- Closes the magnetic circuit behind the magnets of a small outrunner motor. Yearly need: 12,000.
- Heights in mm from the motor's mounting face, on its axis.
- Inside it: twelve neodymium arcs, remanence about 1.45 T, 0.6 mm thick with their glue. They stand from z = 3.6 to 8.6, bonded on, with their inner faces at radius 5.7.
- Across a 0.2 mm air gap stands an 11 mm stator.
- Outside it: an aluminium cap that is open at z = 3, has a stop at z = 8.6, and is 15 mm across. The cap's wall needs at least 0.3 mm, and the ring is bonded into it from below.
- Turns at 45,000 rpm in open air, with damp grass about.

The ring has to carry half of each magnet's flux round to its neighbour without saturating, and that sets its thickness. The gap sees at most 1.45 x 0.6/0.8 = 1.1 T. Half a pole is 1.5 mm wide and 5 mm high, so up to 8 µWb enters the ring. Through 0.8 x 5.6 mm of steel that is at most 1.8 T, short of the 2.1 T or so where mild steel is full. At 0.5 mm it could be asked for 2.9 T, and field would then leak out.

So the bore is 12.6 mm and the outside 14.2 mm, which still leaves room for the cap's wall. The ring fills the height from z = 3 to 8.6; the 0.6 mm below the magnets adds to the flux path.

Free-cutting steel turns cleanly from tube, with bore and outside in one holding for balance. Nickel plating keeps off rust. A 0.15 mm chamfer at the top outer edge leads it into the cap.

The model, in build123d:

```python
"""Flux ring."""

import functools
from build123d import *

STATOR_D = 11
AIR_GAP = 0.2
MAGNET_T = 0.6
BELL_FROM = 3
RING_T = 0.8
RING_TO = 8.6
RING_ID = STATOR_D + 2 * (AIR_GAP + MAGNET_T)
RING_D = RING_ID + 2 * RING_T
LEAD_IN = 0.15


def spun(profile):
    """A solid of revolution about z through (radius, z)."""
    with BuildPart(mode=Mode.PRIVATE) as body:
        with BuildSketch(Plane.XZ):
            Polygon(*profile, align=None)
        revolve(axis=Axis.Z)
    return body.part


@functools.cache
def make_flux_ring():
    inside, outside = RING_ID / 2, RING_D / 2
    return spun([(inside, BELL_FROM), (outside, BELL_FROM), (outside, RING_TO - LEAD_IN), (outside - LEAD_IN, RING_TO), (inside, RING_TO)])


result = make_flux_ring()
```
